The left upper arm of a posable toy robot is split lengthwise. This is the half toward the body.

Positions are from the shoulder's lift pivot: y toward the back, z up, x from the plane between the halves.
- Lift pivot: a fixed boss along y, 7.2 to 7.4 mm across. The arm is held between a hard ring at y = 7.6 and a friction washer at y = −7.6.
- The shoulder's opening is 15.8 mm wide along y.
- Elbow: axis along x at z = −32, on a forearm boss 7.2 to 7.4 mm across. The forearm's disc, 16.4 mm across, bears on this half 6 mm from the parting. It bends from 5 to 67°.
- Outer half: a post with a 4.6 mm tip at (0, −19.6), reaching 1.4 mm past the parting, and 1.8 mm pins at (±9.7, −19.6), 2 mm long.
- Both joints are stiff by intent: roughly 70 mN·m at each.
- Drops from 850 mm occur. 200,000 are needed a year.

The two pivots stand at right angles, and the split is chosen to suit both. The lift bore lies in the parting plane, so each half has half of it and no slide is needed. The elbow bore runs along the pull. Both are 7.7 mm, which leaves at least 0.2 mm on their bosses.

The lift hub is 12 mm across and 15.2 mm long over both ends to meet ring and washer. It is hollow between them: each end is a ring 2.15 mm wide round the bore, and the boss runs in about 1.9 mm of wall there. Below it the stem is 14.4 mm wide and clears the shoulder's opening by 0.7 mm on each side.

At the elbow a flat barrel of 18.6 mm ends 6 mm from the parting, where the forearm's disc bears. The cuff above is scooped out to 17.2 mm round that disc.

One screw closes the arm. Its head sits in a well in this half, on the side that faces the body. Two holes for the rim pins keep the seam flush. ABS with 1.5 mm walls is tough enough to try in the drop test.

The model, in FreeCAD:

```python
"""Left inner upper arm."""

import math
import FreeCAD as App
import Part
from FreeCAD import Vector

INNER = -1  # half of a left limb
WALL = 1.5
DRAFT = 0.8
FAR = 45  # a height that is clear of every shell
CLEAR_D = 2.6
POST_D, WELL_D, WELL_BOSS_D = 4.8, 4.8, 7.2
SOCKET_DEEP, WELL_FLOOR, LEAD_IN = 1.4, 3.0, 0.4
DOWEL_D, DOWEL_L, DOWEL_BOSS = 1.8, 2, 4  # rim pins that clock the halves and keep the seam flush
PIVOT_BORE = 7.7  # knee, elbow and shoulder turn on their screw bosses
UPPER_L = 32
STEM = [(-18, -7.2, 7.2, 7.2, 7.2, 3.4), (-9, -7.2, 7.2, 7.4, 7.4, 3.4), (0, -7.2, 7.2, 9.3, 9.3, 3.4), (4.5, -7, 7, 8.1, 8.1, 3.2), (7.5, -5.8, 5.8, 5.4, 5.4, 2.8), (9.1, -3.4, 3.4, 2.6, 2.6, 2.4)]
CUFF = [(-25.6, -11.8, 11.8, 10.4, 10.4, 3, -0.25), (-21, -12.4, 12.4, 11, 11, 3, -0.1), (-16.4, -12.6, 12.6, 11.2, 11.2, 3, 0), (-15.4, -11.8, 11.8, 10.5, 10.5, 3, 0)]
LIFT_HUB, ELBOW_BARREL, ELBOW_HALF, ELBOW_DISC = (12, 7.6), 18.6, 6, (16.4, 11)
UPPER_SCREWS = [(0, -19.6)]
UPPER_DOWELS = [(-9.7, -19.6), (9.7, -19.6)]


def tan(degrees):
    return math.tan(math.radians(degrees))


def at(u, v, w=0):
    """The point at height w over the spot (u, v) of the parting plane."""
    return Vector(INNER * w, u, v)


def pin(spot, w0, w1, d):
    """A round pin square to the plane, d across at height w0 and growing toward w1 by the draft."""
    long = w1 - w0
    return Part.makeCone(d / 2, d / 2 + long * tan(DRAFT), long, at(*spot, w0), Vector(INNER, 0, 0))


def fullness(n):
    """How far a curve's handles reach for a section of fullness n: 2 is an ellipse, 5 nearly square."""
    return (8 * 2 ** (-1 / n) - 4) / 3


def section(place, u0, u1, h, n, lean, past):
    """Half a section from u0 over the crown h to u1. Its sides lean in for draft, and start past the parting."""
    half, k = (u1 - u0) / 2, fullness(n)
    lean = min(lean, 0.12 * half / h)
    poles = [(u0 - lean * past, -past), (u0 + lean * k * h, k * h), (u0 + half * (1 - k) + lean * h, h),
             (u1 - half * (1 - k) - lean * h, h), (u1 - lean * k * h, k * h), (u1 + lean * past, -past)]
    poles = [place(u, w) for u, w in poles]
    curve = Part.BSplineCurve()
    curve.buildFromPolesMultsKnots(poles, [4, 2, 4], [0.0, 0.5, 1.0], False, 3)
    return Part.Wire([curve.toShape(), Part.makeLine(poles[-1], poles[0])])


def spaced(rows, count):
    """Rows at even steps, on curves that pass through the given ones and never overshoot them."""
    steps = [math.hypot(b[0] - a[0], max(abs(v - u) for u, v in zip(a[1:4], b[1:4]))) for a, b in zip(rows, rows[1:])]
    rates = [[(v - u) / h for u, v in zip(a, b)] for a, b, h in zip(rows, rows[1:], steps)]
    slopes = [rates[0], *([2 * p * q / (p + q) if p * q > 0 else 0 for p, q in zip(a, b)] for a, b in zip(rates, rates[1:])), rates[-1]]
    run, out = [0], []
    for step in steps:
        run.append(run[-1] + step)
    for i in range(count):
        s = run[-1] * i / (count - 1)
        k = min(sum(1 for r in run if r <= s), len(steps)) - 1
        t, h = (s - run[k]) / steps[k], steps[k]
        out.append([(1 + 2 * t) * (1 - t) ** 2 * a + t * (1 - t) ** 2 * h * p + t * t * (3 - 2 * t) * b + t * t * (t - 1) * h * q
                    for a, b, p, q in zip(rows[k], rows[k + 1], slopes[k], slopes[k + 1])])
    return out


def moved_in(rows, inset):
    """The rows of the surface that lies inset inside."""
    fine = spaced(rows, 400)
    first, last = rows[0][0] + inset, rows[-1][0] - inset
    out = []
    for row in [[first, *min(fine, key=lambda r: abs(r[0] - first))[1:]], *(r for r in fine[::8] if first + 0.1 < r[0] < last - 0.1), [last, *min(fine, key=lambda r: abs(r[0] - last))[1:]]]:
        near = [(r, math.sqrt(inset ** 2 - (r[0] - row[0]) ** 2)) for r in fine if abs(r[0] - row[0]) < inset] or [(row, inset)]
        sizes = [sign * min(sign * r[i] - d for r, d in near) for i, sign in ((1, -1), (2, 1), (3, 1))]
        out.append([row[0], *sizes[:2], max(sizes[2], 0.6), *row[4:]])
    return out


def body(rows, inset, count, past=0.6):
    """Half a smooth solid through rows, up the second axis of the parting plane."""
    rows = [(*r[:3], r[4], r[5], r[6] if len(r) > 6 else 0) for r in rows]
    rows = spaced(moved_in(rows, inset) if inset else rows, count)
    wires = []
    for k, (s, u0, u1, h, n, rise) in enumerate(rows):
        a, b = rows[max(k - 1, 0)], rows[min(k + 1, count - 1)]
        steep = min(math.hypot(1, max(abs(b[1] - a[1]), abs(b[2] - a[2])) / (b[0] - a[0])), 4)
        tilt = tan(DRAFT) * (1 - 2 * k / (count - 1))

        def place(u, w):
            return at(u, s + tilt * w + rise * (u - u0), w)

        wires.append(section(place, u0, u1, h, n, tan(1.5) * steep, past + 0.2 * inset))
    return Part.makeLoft(wires, True, False, False, 8)


def turned(points, origin, axis=Vector(INNER, 0, 0), radial=Vector(0, 0, 1)):
    """A solid of revolution from a half outline of (radius, height)."""
    points = [origin + radial * r + axis * h for r, h in points]
    return Part.Face(Part.makePolygon(points + points[:1])).revolve(origin, axis, 360)


def barrel(spot, d, high, inset=0, edge=0.8):
    """A round boss on the parting plane with a broken edge, d across at its face."""
    r, h, edge = d / 2 - inset, high - inset, max(edge - 0.6 * inset, 0.1)
    foot = -0.45 - 0.2 * inset
    return turned([(0, foot), (r + (h - foot) * tan(DRAFT), foot), (r + edge * tan(DRAFT), h - edge), (r - edge, h), (0, h)], at(*spot))


def mouthed(spot, w0, w1, d, lead=LEAD_IN, past=0.1):
    """A hole from its chamfered mouth at height w0 to w1; past: how far it is cleared in front of the mouth."""
    way = math.copysign(1, w1 - w0)
    steps = [(0, w0 - way * past), (d / 2 + lead, w0 - way * past), (d / 2 + lead, w0), (d / 2, w0 + way * lead), (d / 2, w1), (0, w1)]
    return turned(steps, at(*spot))


def hollow(half, room, wells, dowels, bores):
    """Makes a half shell of the solid: its room and screw bosses, the bores, and the holes for the rim pins."""
    stems = [pin(s, -3, FAR, d) for spots, d in ((wells, WELL_BOSS_D - 0.08), (dowels, DOWEL_BOSS)) for s in spots]
    half = half.cut(room.cut(stems))
    beyond = Part.makeBox(60, 180, 390, Vector(0, -90, -90))  # all that lies past the parting plane
    half = half.cut([beyond, *bores])
    return half.cut([*(well(s) for s in wells), *(mouthed(s, 0, DOWEL_L + 0.5, DOWEL_D + 0.1, 0.3, 1) for s in dowels)])


def well(spot):
    """Socket for the post, clearance hole, and the well of the screw's head."""
    steps = [(0, -3), (POST_D / 2 + LEAD_IN, -3), (POST_D / 2 + LEAD_IN, 0), (POST_D / 2, LEAD_IN), (POST_D / 2, SOCKET_DEEP), (CLEAR_D / 2, SOCKET_DEEP), (CLEAR_D / 2, WELL_FLOOR), (WELL_D / 2, WELL_FLOOR),
             (WELL_D / 2 + FAR * tan(DRAFT), FAR), (0, FAR)]
    return turned(steps, at(*spot))


def upper_arm_form(inset=0):
    scoop = pin((0, -UPPER_L), ELBOW_HALF - inset, FAR, ELBOW_DISC[0] + 0.8 + 2 * inset)
    cuff = body(CUFF, inset, count=10, past=0.9).cut(scoop)
    stem = [(STEM[0][0] - 2 * inset, *STEM[0][1:]), *STEM[1:]]
    return cuff.fuse([body(stem, inset, count=18), barrel((0, -UPPER_L), ELBOW_BARREL, ELBOW_HALF, inset, 0.3)])


def lift_bore():
    r, end = PIVOT_BORE / 2, LIFT_HUB[1]
    half = [(r, end - 0.3), (r + 0.3, end), (r + 0.3, 10), (0, 10)]
    return turned([*half, *((d, -y) for d, y in half[::-1])], Vector(0, 0, 0), Vector(0, 1, 0), Vector(1, 0, 0))


def upper_arm():
    d, reach = LIFT_HUB
    hub = Part.makeCylinder(d / 2, 2 * reach, Vector(0, -reach, 0), Vector(0, 1, 0))
    half = upper_arm_form().fuse(hub)
    bores = [lift_bore(), mouthed((0, -UPPER_L), ELBOW_HALF, 0, PIVOT_BORE, 0.3)]
    return hollow(half, upper_arm_form(WALL), UPPER_SCREWS, UPPER_DOWELS, bores).removeSplitter()


result = upper_arm()
Part.show(result)
```
